Pedestal of a bench assembly robot, 400 a year, indoors. Datum: shoulder axis at the table's face, x rearward, mm.

Table: M8 at x −35, 37.5, 110, y ±73; 6 mm dowels at (1.25,−73), (73.75,73).

Top face, z 183: shoulder drive with 83.9 spigot, 107 flange, eight M5 on 96 from 22.5°, 4 mm dowel at (48,0). Its 60 mm square motor hangs to z 74. Stop post, spigot 15 × 17, at (66,0); M40 cable entry at (101.5,0); 6 mm setting pin at (−38,45).

Rear, x 134: panel 120 × 182, M4 at y ±42, z 7.5 and 175. Under it a cable mast's 75 × 4 tongue from z 166 up, M3 at y ±13, ±30, z 174.5.

Floor: circuit board, M3 at (19,±33), (93,±10); earth screw M4 at (113,0).

Loads: 98 N m about the axis, 132 N m tipping, 1.5 kN on the post 20 above the face. Width 185 and mass 13 kg at most.

The pedestal must be a stiff box with a large room, open at the rear so that motor, board and plugs can be reached. That suits a sand casting in grey iron with one core. It comes to about 11 kg, inside the 13 kg, and is stiffer than aluminium.

Walls are 12 mm and the floor 14. The roof is 18 because it takes the drive's moments and eight blind M5 threads, 12.5 deep. The mould parts through the middle, so the front face falls away from that line by 1.1°.

A foot 165 wide and 13 thick carries the six bolts outside the walls, where a key reaches them from above. A 4 mm fillet joins it to the wall.

Only 7.7 mm of iron stands between the post's hole and the cable entry's, so the post may be only a light press fit. The mast's tongue lies in a 4 mm rebate, which leaves the panel a flat face. All seats are milled after casting, then the base is painted with its seats, holes and threads masked, since paint would fill the 0.1 mm of play round the drive's spigot. The floor round the earth screw is masked too and cleaned to bright iron: on paint the earth would have no sure contact.

The part in FreeCAD (millimetres):

```python
"""Base."""

import math
import FreeCAD as App
import Part
from FreeCAD import Vector

LEAD_IN = 0.5                               # chamfer on seats and spigots
PITCH = {3: 0.5, 4: 0.7, 5: 0.8, 6: 1, 8: 1.25}
CLEAR = {3: 3.4, 4: 4.5, 5: 5.5, 6: 6.6, 8: 9}
DOWEL_D = 4
DOWEL_IN = 8
PRESS_HOLE = DOWEL_D - 0.01
ZERO_PIN_D = 6
BASE_FRONT, BASE_REAR, BASE_HALF, BASE_TOP, BASE_CHAMFER = -58, 134, 60, 183, 17
CAST_DRAFT = 1.1
BASE_WALL, BASE_FLOOR, BASE_ROOF, ROOM_R = 12, 14, 18, 6
FOOT_HALF, FOOT_T, FOOT_FILLET, FOOT_REAR_CHAMFER, FOOT_FRONT_CHAMFER = 82.5, 13, 4, 11, 6
BOLT_X, BOLT_PITCH, BOLT_Y = 37.5, 72.5, 73                     # six M8
FOOT_BOLTS = [(BOLT_X + i * BOLT_PITCH, s * BOLT_Y) for s in (-1, 1) for i in (-1, 0, 1)]
BASE_BORE = 84
FOOT_DOWELS = [(BOLT_X + s * BOLT_PITCH / 2, s * BOLT_Y) for s in (-1, 1)]      # 6 H7 from below, for the table's pins
POST_X = 66
POST_SPIGOT = 15
SHOULDER_ZERO = (-38, 45)
ENTRY_X = 101.5
ENTRY_HOLE = 40.5
EARTH_AT = (113, 0)
PANEL_SCREWS = [(y, z) for y in (-42, 42) for z in (7.5, 175)]
STRIP_T = 4
TONGUE_W = 75
TONGUE_SCREWS = [(y, 174.5) for y in (-30, -13, 13, 30)]
GEAR_25 = dict(flange=107, body=86, pilot=67, circle=96, height=46, body_end=43, spline=63.5, out_circle=42, out_m=8, dowel=48)
GEAR_SCREW_START = 22.5
BASE_BOARD_X = 56
BASE_BOARD_HOLES = [(-37, -33), (-37, 33), (37, -10), (37, 10)]
DOWN = Vector(0, 0, -1)


def tan(angle):
    return math.tan(math.radians(angle))


def polar(r, angle):
    return r * math.cos(math.radians(angle)), r * math.sin(math.radians(angle))


def ring(d, count, start=0):
    return [polar(d / 2, start + 360 * k / count) for k in range(count)]


def core_depth(m, depth):
    """How deep the tap drill goes under a blind thread."""
    return depth + 2 * PITCH[m]


def pilot_drill(d):
    """The drill that goes before a reamer, and 1 deeper."""
    return round(d) - (0.2 if d < 13 else 0.5)


BASE_STANDOFFS = [(BASE_BOARD_X + x, y) for x, y in BASE_BOARD_HOLES]
BASE_TOP_THREAD = (5, 12.5, ring(GEAR_25["circle"], 8, GEAR_SCREW_START))
BASE_REAR_THREADS = [(4, 9.5, PANEL_SCREWS)]
TONGUE_THREAD = (3, 7.5, TONGUE_SCREWS)


def blind_hole(d, depth, core, bottom):
    """A hole down from the origin, with the drill's core and point under it."""
    mouth = Part.makeCylinder(d / 2, depth, Vector(), DOWN)
    drilled = Part.makeCylinder(core, bottom - depth, DOWN * depth, DOWN)
    point = Part.makeCone(core, 0, core * tan(31), DOWN * bottom, DOWN)
    return mouth.multiFuse([drilled, point])


def placed(tool, face, places):
    """Copies of a tool at places on a face."""
    return [tool.transformed((face * App.Placement(Vector(x, y, 0), App.Rotation())).toMatrix()) for x, y in places]


def tap(face, m, depth, places):
    """Blind threads, sunk into a face."""
    return placed(blind_hole(m, depth, (m - PITCH[m]) / 2, core_depth(m, depth)), face, places)


def ream(face, d, depth, places):
    """Blind reamed holes."""
    return placed(blind_hole(d, depth, pilot_drill(d) / 2, depth + 1), face, places)


def drill(face, d, depth, places):
    return placed(Part.makeCylinder(d / 2, depth, Vector(), DOWN), face, places)


def seat(face, d, depth, place=(0, 0)):
    """A bore with its lead-in."""
    lead_in = Part.makeCone(d / 2 + LEAD_IN, d / 2, LEAD_IN, Vector(), DOWN)
    bore = Part.makeCylinder(d / 2, depth - LEAD_IN, DOWN * LEAD_IN, DOWN)
    return placed(bore.fuse(lead_in), face, [place])


def above(z):
    return App.Placement(Vector(0, 0, z), App.Rotation())


def beneath(z):
    """A face that looks down; places on it are given by flipped()."""
    return App.Placement(Vector(0, 0, z), App.Rotation(Vector(1, 0, 0), 180))


def behind(x):
    """A face that looks to the rear; places on it are (y, z)."""
    return App.Placement(Vector(x, 0, 0), App.Rotation(Vector(1, 1, 1), 120))


def flipped(places):
    return [(x, -y) for x, y in places]


def prism(points, z, height):
    corners = [Vector(x, y, z) for x, y in points]
    return Part.Face(Part.makePolygon(corners + corners[:1])).extrude(Vector(0, 0, height))


def base_plan(half, front_chamfer, rear_chamfer):
    """The front falls away from the parting line by the casting's draft."""
    nose = BASE_FRONT + (half - front_chamfer) * tan(CAST_DRAFT)
    side = [(nose, half - front_chamfer), (BASE_FRONT + front_chamfer, half)]
    side += [(BASE_REAR - rear_chamfer, half), (BASE_REAR, half - rear_chamfer)] if rear_chamfer else [(BASE_REAR, half)]
    return [(BASE_FRONT, 0), *flipped(side), *side[::-1]]


def base_room(past=1):
    """The cored room, open to the rear."""
    half, front = BASE_HALF - BASE_WALL, BASE_FRONT + BASE_WALL
    corner = BASE_CHAMFER - BASE_WALL / 2
    side = [(front, half - corner), (front + corner, half), (BASE_REAR + past, half)]
    room = prism([*flipped(side), *side[::-1]], BASE_FLOOR, BASE_TOP - BASE_ROOF - BASE_FLOOR)
    return room.makeFillet(ROOM_R, [e for e in room.Edges if e.CenterOfMass.x < BASE_REAR])


def foot_blend():
    """The blend between foot and wall."""
    front = BASE_FRONT + BASE_CHAMFER
    outer, top = BASE_HALF + FOOT_FILLET, FOOT_T + FOOT_FILLET
    mid = FOOT_FILLET * math.sqrt(0.5)
    a, b = Vector(front, -outer, FOOT_T), Vector(front, outer, FOOT_T)
    c, d = Vector(front, BASE_HALF, top), Vector(front, -BASE_HALF, top)
    profile = Part.Wire([
        Part.LineSegment(a, b).toShape(),
        Part.Arc(b, Vector(front, outer - mid, top - mid), c).toShape(),
        Part.LineSegment(c, d).toShape(),
        Part.Arc(d, Vector(front, -outer + mid, top - mid), a).toShape(),
    ])
    return Part.Face(profile).extrude(Vector(BASE_REAR - front, 0, 0))


base = prism(base_plan(BASE_HALF, BASE_CHAMFER, 0), 0, BASE_TOP)
base = base.fuse(prism(base_plan(FOOT_HALF, FOOT_FRONT_CHAMFER, FOOT_REAR_CHAMFER), 0, FOOT_T)).removeSplitter()
base = base.fuse(foot_blend()).removeSplitter()
base = base.cut(base_room())
base = base.cut(drill(above(FOOT_T), CLEAR[8], FOOT_T, FOOT_BOLTS))
base = base.cut(seat(above(BASE_TOP), BASE_BORE, BASE_ROOF + 1))
base = base.cut(seat(above(BASE_TOP), ENTRY_HOLE, BASE_ROOF + 1, (ENTRY_X, 0)))
base = base.cut(tap(above(BASE_TOP), *BASE_TOP_THREAD))
base = base.cut(seat(above(BASE_TOP), POST_SPIGOT, BASE_ROOF + 1, (POST_X, 0)))
base = base.cut(ream(above(BASE_TOP), PRESS_HOLE, DOWEL_IN, [(GEAR_25["dowel"], 0)]))
base = base.cut(ream(above(BASE_TOP), ZERO_PIN_D, DOWEL_IN, [SHOULDER_ZERO]))
base = base.cut(ream(beneath(0), ZERO_PIN_D, DOWEL_IN, flipped(FOOT_DOWELS)))
# rebate for the bracket's tongue
base = base.cut(Part.makeBox(STRIP_T, TONGUE_W + 1, BASE_ROOF,
                             Vector(BASE_REAR - STRIP_T, -(TONGUE_W + 1) / 2, BASE_TOP - BASE_ROOF)))
for threads in BASE_REAR_THREADS:
    base = base.cut(tap(behind(BASE_REAR), *threads))
base = base.cut(tap(behind(BASE_REAR - STRIP_T), *TONGUE_THREAD))
base = base.cut(drill(above(BASE_FLOOR), 3, BASE_FLOOR, BASE_STANDOFFS))  # M3
base = base.cut(drill(above(BASE_FLOOR), 4, BASE_FLOOR, [EARTH_AT]))      # M4

result = base.removeSplitter()
Part.show(result)
```
